- Passes a 20 kN clamping force from two disc springs into a stack of power semiconductors, and keeps the springs centred.
- Datum: the top face of the insulator below, on the stack's axis.
- Insulator: glass laminate, flat out to 68 mm diameter, with a central spigot 19.8 mm across and 5 mm high.
- Springs: 71 mm outside, 36 mm bore, set face to face. The pair is 11.2 mm high free and 8.8 mm at full load. The lower one bears on its outer rim.
- Above them: a 20 mm thick head plate with a 36 mm bore, its underside 22 to 24 mm above the datum at full load.
- Dry, up to about 60 °C.
- 180 a year.

The springs press on a ring 71 mm across, while the insulator supports only 68 mm. A thin washer would dish, so I put a solid pad 14 mm thick and 75 mm across between them. It spreads 20 kN over about 3,300 mm² of laminate, or 6 MPa.

A guide 35.5 mm in diameter rises from the pad through both springs and the head's bore, with 0.25 mm of play on each side. It is 32 mm high. At full load its tip stands 32 - 8.8 - 20 = 3.2 mm above the head, and 0.8 mm with the springs free, so it guides over the whole travel and its height shows the load.

A 20 mm socket, 6 mm deep, takes the insulator's spigot without bottoming. The piece is round throughout: turned from S235 bar in two set-ups, then zinc plated.

The part in FreeCAD (millimetres):

```python
"""Thrust piece."""

import FreeCAD as App
import Part
from FreeCAD import Vector

SPIGOT_D = 20
SPIGOT_H = 5
SPRING_BORE = 36
GUIDE_H = 32
DISC_D = 75
PAD_H = 14


def turned(points):
    """Revolves an outline of (radius, z) about z."""
    corners = [Vector(r, 0, z) for r, z in points]
    face = Part.Face(Part.makePolygon(corners + corners[:1]))
    return face.revolve(Vector(0, 0, 0), Vector(0, 0, 1), 360)


GUIDE_R, THRUST_H = SPRING_BORE / 2 - 0.25, PAD_H + GUIDE_H
THRUST_OUTLINE = [(GUIDE_R - 1, THRUST_H), (GUIDE_R, THRUST_H - 1), (GUIDE_R, PAD_H), (DISC_D / 2 - 0.5, PAD_H), (DISC_D / 2, PAD_H - 0.5)]

piece = turned([(0, THRUST_H), *THRUST_OUTLINE, (DISC_D / 2, 0), (0, 0)])
piece = piece.cut(Part.makeCylinder(SPIGOT_D / 2, SPIGOT_H + 1))

result = piece
Part.show(result)
```
